Where a robot's aluminium lower arm meets the elbow reducer, M8 cap screws sit in three deep pockets, three to a pocket. Design the piece that protects one pocket's floor.

- Screws: on a 72 mm circle, 26° apart, heads 13 mm across, each pulled to 18 kN.
- Pocket: a 20 mm cutter's path from screw to screw, 32 mm deep, with an upright floor.
- The casting yields at about 200 MPa.
- Joint torque: 612 N m at peak, carried by friction under all nine screws.
- Needed: 900 a year.

An M8 head on a 9 mm hole bears on 69 mm², and 18,000 / 69 = 260 MPa would crush the aluminium. A 3 mm steel layer spreads this to a circle of 13 + 6 = 19 mm, which is 220 mm² and 82 MPa.

Round washers of 19 mm do not fit, because the screws stand only 2 × 36 × sin 13° = 16.2 mm apart. So one plate serves all three. It is a 19 mm wide band with rounded ends that follows the screws, and it leaves about 0.5 mm to the pocket's walls. Under it the screws' 19 mm circles overlap by 19 − 16.2 = 2.8 mm, and there the pressures add up to 2 × 82 = 164 MPa, still below the casting's 200 MPa.

The inner edge is a single arc about the joint's axis, and the outer edge runs straight from screw to screw. Laser cutting gives this outline and the three 9 mm holes in one pass from S355 sheet. Zinc plating keeps it from rusting against the aluminium.

The part in CadQuery (millimetres):

```python
"""J3 clamp plate."""

import math
import cadquery as cq


def polar(r, angle, centre=(0, 0)):
    return centre[0] + r * math.cos(math.radians(angle)), centre[1] + r * math.sin(math.radians(angle))


CLEAR = {3: 3.4, 4: 4.5, 5: 5.5, 6: 6.6, 8: 9, 10: 11}
RV25 = dict(out_pcd=72, out_m=8)
RV_OUT_ANGLES = [90 + b for b in (-26, 0, 26)]
CLAMP_THICK = 3
J3_CLAMP_WIDTH = 19

J3_CLAMP_HOLES = [polar(RV25["out_pcd"] / 2, a) for a in RV_OUT_ANGLES]

right, middle, left = J3_CLAMP_HOLES
a0, a1, a2 = RV_OUT_ANGLES
r = J3_CLAMP_WIDTH / 2
hollow = (RV25["out_pcd"] - J3_CLAMP_WIDTH) / 2 - 0.2
# the short straight runs between the round ends and the hollow lean by this angle
lean = math.degrees(math.acos((r + hollow) / (RV25["out_pcd"] / 2)))
out0, out1 = (a0 + a1) / 2, (a1 + a2) / 2

result = (
    cq.Workplane("XY")
    .moveTo(*polar(r, out0, right))
    .lineTo(*polar(r, out0, middle))
    .threePointArc(polar(r, a1, middle), polar(r, out1, middle))
    .lineTo(*polar(r, out1, left))
    .threePointArc(polar(r, a2 + 90, left), polar(r, a2 + 180 - lean, left))
    .lineTo(*polar(hollow, a2 - lean))
    .threePointArc(polar(hollow, a1), polar(hollow, a0 + lean))
    .lineTo(*polar(r, a0 + 180 + lean, right))
    .threePointArc(polar(r, a0 - 90, right), polar(r, out0, right))
    .close()
    .pushPoints(J3_CLAMP_HOLES)
    .circle(CLEAR[RV25["out_m"]] / 2)
    .extrude(CLAMP_THICK)
)
```
